One pump must feed three air chambers at up to +50 kPa and draw on two suction feet at -20 kPa. Design the block that joins them, 50 a year. Datum: centre of the soft plug's end face; x rearward, then (right, up).

- Plug: 2 mm holes at ±6.3, 0 and 1.8, 6 (chambers) and 0, -5.5 (rear foot). Front foot: 2 × 1 mm tube at 0, 0, in a 4.4 mm duct. Two 0.4 mm wires (right) and a 0.8 mm strop (left) come out about 8 mm from the centre, 45° off the top, and must get past the block.
- Five valves, 7 × 14 mm, each with two O-ringed nozzles 2.2 mm across, 3.6 apart; a sleeved check valve, 2.7 mm, for each.
- Pump: 10 mm motor, axis at 0, -6.4, from x = 4.5; suction at 7.6, -8.9. Its delivery returns from above at x = 16.
- Relief and intake valves, 3 × 3.5 mm.
- Circuit board 13.2 up, screwed on at x = 10.9, ±3.7. Below it four pressure sensors with O-ringed round ports 2.4 mm across, at x = 6.7, 4.6 apart.

Valves and pump must be replaceable. Width available: 27 mm beside the valves, narrowing to 24 at the plug's end face.

Pressure and vacuum cross within a few millimetres, so a glued joint between them is the likeliest leak. One resin print has none. Its core is a plate 24 × 20.2 × 8.5 mm with passages of 0.9 to 1.2 mm, all open at both ends so that uncured resin can be flushed out.

Four nipples, 2.4 mm across, push into the plug's 2 mm holes and seal by its softness. The front foot's tube gets a socket for a steel barb.

Valves and sensors plug in on O-rings. Their seats are printed small, then drilled and reamed to 2.4 and 2.7 mm, since a printed bore would leak. The check valves seal in the same 2.4 mm bores, squeezed by 0.15 mm on each side.

A 10.2 mm cradle holds the motor. A spine above the valves brings the delivery air forward, holds the relief valve at its end, and carries the four threaded inserts, two for the circuit board and two for a plate that keeps valves and pump in.

The part in build123d (millimetres):

```python
"""Manifold. One print, with no seam between pressure and vacuum. Its barbed nipples plug into the rear plug; valves, check valves and pump only push into it.

x = 0 lies 17.5 ahead of the plug's end face, the brief's datum; y points right and z up, from the same axis.
"""

from build123d import *

GLUE = 0.1  # bond line
PLAY = 0.2  # across a printed socket: the barbs' are sealed with adhesive, the motor's is not
SMALL_LEAD_IN = 0.3
BARB_D = 1.3
BARB_SEAT = 2
BARB_RIDGE = 0.08
COLLAR_L = 14
LAP_L = 3.5
DECK_Z = 13.2  # underside of the drive board, which is the brief's circuit board
WAY_TURN = 45
WAY_W = 1.8
ANCHOR_R = 7.2
PLATE_X, PLATE_T = COLLAR_L + LAP_L, 8.5
VALVE_X = PLATE_X + PLATE_T
PLATE_W, PLATE_H, PLATE_R, PLATE_EDGE = 24, 20.2, 6, 1.5
AIR_D, TAP_D, KNEE_D = 1.1, 0.9, 1.3  # passages, the sensors' branches, and where two meet
LAYER_X, KNEE_X = PLATE_X + 2.1, VALVE_X - 3.7  # the galleries' plane, and where a passage turns off a valve's socket
NIPPLE_D, NIPPLE_L, PASSAGE_D = 2.4, 3, 2
TUBE_BOSS_D = 2.9
TUBE_BOSS_L = 1.5
VALVE_L = 14
NOZZLE_L = 2.2
NOZZLE_PITCH = 3.6
SOCKET_D = 2.4
CHAMBER_VALVES = [(2 * NOZZLE_PITCH * k, 3.5) for k in (1, -1, 0)]  # right, left, back
FOOT_VALVES = [(9.5 * side, -3.4) for side in (1, -1)]  # front, rear
CHAMBER_FEEDS, CHAMBER_WORKS = [[(y + way * side * NOZZLE_PITCH / 2, z) for (y, z), side in zip(CHAMBER_VALVES, (1, -1, 1))] for way in (-1, 1)]
FOOT_FEEDS, FOOT_WORKS = [[(y, z + way * NOZZLE_PITCH / 2) for y, z in FOOT_VALVES] for way in (-1, 1)]
CHAMBER_PORTS, FOOT_PORTS = [(6.3, 0), (-6.3, 0), (NOZZLE_PITCH / 2, 6)], [(0, 0), (0, -5.5)]
FOOT_KNEE, VACUUM_KNEE, VACUUM_RISER = (7.3, -2.6), (6.5, -7.9), (-10.3, 3.5)
SLEEVE_CHECK_L = 1
DUCKBILL_D = 1.3
DUCKBILL_L = 1.4
CHAMBER_CHECK_X = VALVE_X - NOZZLE_L - 0.3 - DUCKBILL_L - SLEEVE_CHECK_L  # floors of the sockets that hold a check valve
FOOT_CHECK_X = VALVE_X - NOZZLE_L - 0.1 - SLEEVE_CHECK_L
WORK_X = VALVE_X - NOZZLE_L - 0.2  # floor of the others
CARTRIDGE_D, CARTRIDGE_L, BOSS_D, BOSS_X = 3, 3.5, 4.4, 21.4
INLET = (7.6, -8.9)  # the pump's suction line on the right, the intake valve on the left
INTAKE_X = VALVE_X - 2
END_PLAY = 0.2  # behind valves and pump, so that the retainer always seats on the manifold
SPINE_Z, LOOP_X, SPINE_END = 9.4, 33.5, VALVE_X + VALVE_L + END_PLAY
RISER_Z = SPINE_Z + 1
PUMP_X, PUMP_Z = 22, -6.4
MOTOR_D = 10
CRADLE_WALL, CRADLE_L = 0.7, 6
RETAINER_SCREW, BOARD_SCREW = (3.7, 8.1), (28.4, 3.7)  # the second is (x, y)
SCREW_HOLE_D = 1.8
INSERT_D, INSERT_L, INSERT_BOSS_L = 2.6, 3, 4.4
SENSOR_X, SENSOR_PITCH = 24.2, 4.6
SENSOR_T = 0.9
RING_SEAT_D = 2.7
RING_BOSS = 2.4
RING_SEAT_Z, RING_SEAT_L = DECK_Z - SENSOR_T - 0.05, 1.4  # its mouth and depth
DRILL_TIP = 0.3  # height of a drill's cone, in diameters
SENSOR_YS = [(k - 1.5) * SENSOR_PITCH for k in range(4)]  # vacuum gallery, then the left, back and right chambers


def rod(a, b, d):
    """A round bar, or the tool for a hole, from a to b."""
    a, b = Vector(a), Vector(b)
    return Solid.make_cylinder(d / 2, (b - a).length, Plane(a, z_dir=b - a))


def along_x(x0, x1, place, d):
    return rod((x0, *place), (x1, *place), d)


def flip(place):
    return (-place[0], place[1])


def both(place):
    return [place, flip(place)]


def way(side, *corners):
    """A slot that lets the wires (side 1, right) or the strop (side -1, left) past the plate, 45 degrees off the top. Its corners are (x, distance off the axis)."""
    with BuildPart() as slot:
        with BuildSketch(Plane.XZ.rotated((-side * WAY_TURN, 0, 0))):
            Polygon(*corners, align=None)
        extrude(amount=WAY_W / 2, both=True)
    return slot.part


def galleries():
    """The passages that lie in one plane across the manifold."""
    lines = [
        [CHAMBER_FEEDS[0], CHAMBER_FEEDS[1]], [CHAMBER_FEEDS[2], (-1.2, 7)],  # pressure gallery, and its branch to the spine
        [FOOT_FEEDS[0], VACUUM_KNEE, flip(VACUUM_KNEE), FOOT_FEEDS[1], (VACUUM_RISER[0], -3.8), VACUUM_RISER],  # vacuum gallery
        [FOOT_KNEE, (3, FOOT_KNEE[1]), FOOT_PORTS[0]],  # front foot
        [flip(FOOT_KNEE), (-3, FOOT_KNEE[1]), FOOT_PORTS[1]],  # rear foot
    ]
    with BuildPart() as passages:
        with BuildSketch(Plane.YZ.offset(LAYER_X)):
            for line in lines:
                for a, b in zip(line, line[1:]):
                    SlotCenterPoint((Vector(a) + Vector(b)) / 2, b, AIR_D + 0.1)
        extrude(amount=AIR_D / 2, both=True)
    return passages.part


def passages():
    """The bores that join galleries, sockets, ports and sensors: each is its diameter and its corners."""
    at = lambda x, place: (x, *place)
    tip, spine, back_knee = PLATE_X - NIPPLE_L, (0, SPINE_Z - 0.2), (LAYER_X + 1.2, *CHAMBER_PORTS[2])
    seats = [(SENSOR_X, y, RING_SEAT_Z - RING_SEAT_L - 0.1) for y in SENSOR_YS]
    return [
        (AIR_D, at(LAYER_X, (-1.2, 7)), at(KNEE_X, spine), at(SPINE_END - 1, spine)),  # from the pump's delivery
        *[(AIR_D, at(LAYER_X, place), at(VALVE_X, place)) for place in CHAMBER_FEEDS + FOOT_FEEDS],
        *[(AIR_D, at(VALVE_X, work), at(KNEE_X, work), at(LAYER_X, port), at(tip, port)) for work, port in zip(CHAMBER_WORKS[:2], CHAMBER_PORTS)],
        (AIR_D, at(WORK_X - 0.2, CHAMBER_WORKS[2]), back_knee, at(tip, CHAMBER_PORTS[2])),
        *[(AIR_D, at(VALVE_X, work), at(KNEE_X, work), at(LAYER_X, knee)) for work, knee in zip(FOOT_WORKS, both(FOOT_KNEE))],
        *[(AIR_D, at(LAYER_X, port), at(tip, port)) for port in FOOT_PORTS],
        *[(AIR_D, at(LAYER_X, knee), at(KNEE_X + 0.4, inlet), at(VALVE_X + 1, inlet)) for knee, inlet in zip(both(VACUUM_KNEE), both(INLET))],  # to the pump, and from the intake
        (TAP_D, at(LAYER_X, VACUUM_RISER), at(KNEE_X, (-9.6, 6.2)), seats[0]),
        *[(TAP_D, start, seat) for start, seat in zip((at(KNEE_X, CHAMBER_WORKS[1]), back_knee, at(KNEE_X, CHAMBER_WORKS[0])), seats[1:])],
    ]


def reamed_seats():
    """Mouth, way in, finished diameter and depth of each seat that an O-ring or a check valve seals in."""
    sockets = [(CHAMBER_FEEDS, CHAMBER_CHECK_X), (FOOT_FEEDS, FOOT_CHECK_X), (CHAMBER_WORKS + FOOT_WORKS, WORK_X)]
    return [*[((VALVE_X, *place), (-1, 0, 0), SOCKET_D, VALVE_X - floor) for places, floor in sockets for place in places],
            *[((SENSOR_X, y, RING_SEAT_Z), (0, 0, -1), RING_SEAT_D, RING_SEAT_L) for y in SENSOR_YS]]


def turned_hole(mouth, way_in, *corners):
    """The tool for a stepped hole, through corners (radius, depth)."""
    with BuildPart() as tool:
        with BuildSketch(Plane.XZ):
            Polygon((0, corners[0][1]), *corners, *([(0, corners[-1][1])] if corners[-1][0] else []), align=None)
        revolve(axis=Axis.Z)
    return Plane(mouth, z_dir=way_in).location * tool.part


def insert_places():
    """Mouth and way in of the inserts: two for the drive board, two for the valve retainer."""
    return [*[((BOARD_SCREW[0], side * BOARD_SCREW[1], DECK_Z), (0, 0, -1)) for side in (1, -1)], *[((SPINE_END, *place), (-1, 0, 0)) for place in both(RETAINER_SCREW)]]


tip, intake, insert = PLATE_X - NIPPLE_L, INTAKE_X + CARTRIDGE_L, (INSERT_D + GLUE) / 2
with BuildPart() as manifold:
    with BuildSketch(Plane.YZ.offset(PLATE_X)):
        RectangleRounded(PLATE_W, PLATE_H, PLATE_R)
    extrude(amount=PLATE_T)
    chamfer(manifold.faces().sort_by(Axis.X)[0].edges(), PLATE_EDGE)
    for place in CHAMBER_PORTS + FOOT_PORTS[1:]:
        add(Solid.make_cone(PASSAGE_D / 2 + 0.1, NIPPLE_D / 2 + 2 * BARB_RIDGE, NIPPLE_L / 2, Plane((tip, *place), z_dir=(1, 0, 0))))
        add(along_x(tip + NIPPLE_L / 2, PLATE_X, place, NIPPLE_D))
    add(along_x(PLATE_X - TUBE_BOSS_L, PLATE_X, FOOT_PORTS[0], TUBE_BOSS_D))
    add(along_x(BOSS_X, PUMP_X + CRADLE_L, (0, PUMP_Z), MOTOR_D + PLAY + 2 * CRADLE_WALL))  # pump cradle
    add(along_x(BOSS_X, VALVE_X + BARB_SEAT, INLET, BOSS_D))
    add(along_x(BOSS_X, intake, flip(INLET), BOSS_D))
    with BuildSketch(Plane.XY.offset(RING_SEAT_Z)):  # deck for the pressure sensors
        with Locations((SENSOR_X, 0)):
            SlotCenterToCenter(2 * SENSOR_YS[-1], 2 * RING_BOSS, rotation=90)
    extrude(amount=-INSERT_BOSS_L)
    add(along_x(BOSS_X, SPINE_END, (0, SPINE_Z), BOSS_D))  # spine
    add(rod((LOOP_X, 0, SPINE_Z), (LOOP_X, 0, RISER_Z + BARB_SEAT), 3))
    add([rod(mouth, Vector(mouth) + Vector(way_in) * INSERT_BOSS_L, BOSS_D) for mouth, way_in in insert_places()])

    holes = [galleries(), *[way(side, (PLATE_X - 1, ANCHOR_R - 2), (BOSS_X + 1, PLATE_W / 2 + 2), (PLATE_X - 1, PLATE_W / 2 + 2)) for side in (1, -1)]]
    holes += [turned_hole((PUMP_X + CRADLE_L, 0, PUMP_Z), (-1, 0, 0), ((MOTOR_D + PLAY) / 2 + SMALL_LEAD_IN, 0), ((MOTOR_D + PLAY) / 2, SMALL_LEAD_IN), ((MOTOR_D + PLAY) / 2, CRADLE_L))]
    for mouth, way_in, d, depth in reamed_seats():
        holes += [turned_hole(mouth, way_in, (d / 2 + SMALL_LEAD_IN, 0), (d / 2, SMALL_LEAD_IN), (d / 2, depth), (0, depth + d * DRILL_TIP))]
    holes += [along_x(FOOT_CHECK_X - DUCKBILL_L - 0.3, FOOT_CHECK_X, place, DUCKBILL_D + 0.4) for place in FOOT_FEEDS]
    holes += [turned_hole(mouth, way_in, (insert, 0), (insert, INSERT_L), (SCREW_HOLE_D / 2, INSERT_L), (SCREW_HOLE_D / 2, INSERT_L + 0.8)) for mouth, way_in in insert_places()]
    holes += [along_x(PLATE_X - TUBE_BOSS_L, PLATE_X - TUBE_BOSS_L + BARB_SEAT, FOOT_PORTS[0], BARB_D + PLAY), along_x(VALVE_X, VALVE_X + BARB_SEAT, INLET, BARB_D + PLAY)]
    holes += [along_x(INTAKE_X, intake, flip(INLET), CARTRIDGE_D + PLAY / 2), along_x(SPINE_END - CARTRIDGE_L, SPINE_END, (0, SPINE_Z), CARTRIDGE_D + PLAY / 2)]
    holes += [rod((LOOP_X, 0, SPINE_Z - 0.2), (LOOP_X, 0, DECK_Z), TAP_D), rod((LOOP_X, 0, RISER_Z), (LOOP_X, 0, DECK_Z), BARB_D + PLAY)]
    knees = set()
    for d, *corners in passages():
        holes += [rod(a, b, d) for a, b in zip(corners, corners[1:])]
        knees |= set(corners[1:-1])
    for hole in [Pos(knee) * Solid.make_sphere(KNEE_D / 2) for knee in sorted(knees)] + holes:
        add(hole, mode=Mode.SUBTRACT)

result = manifold.part
```
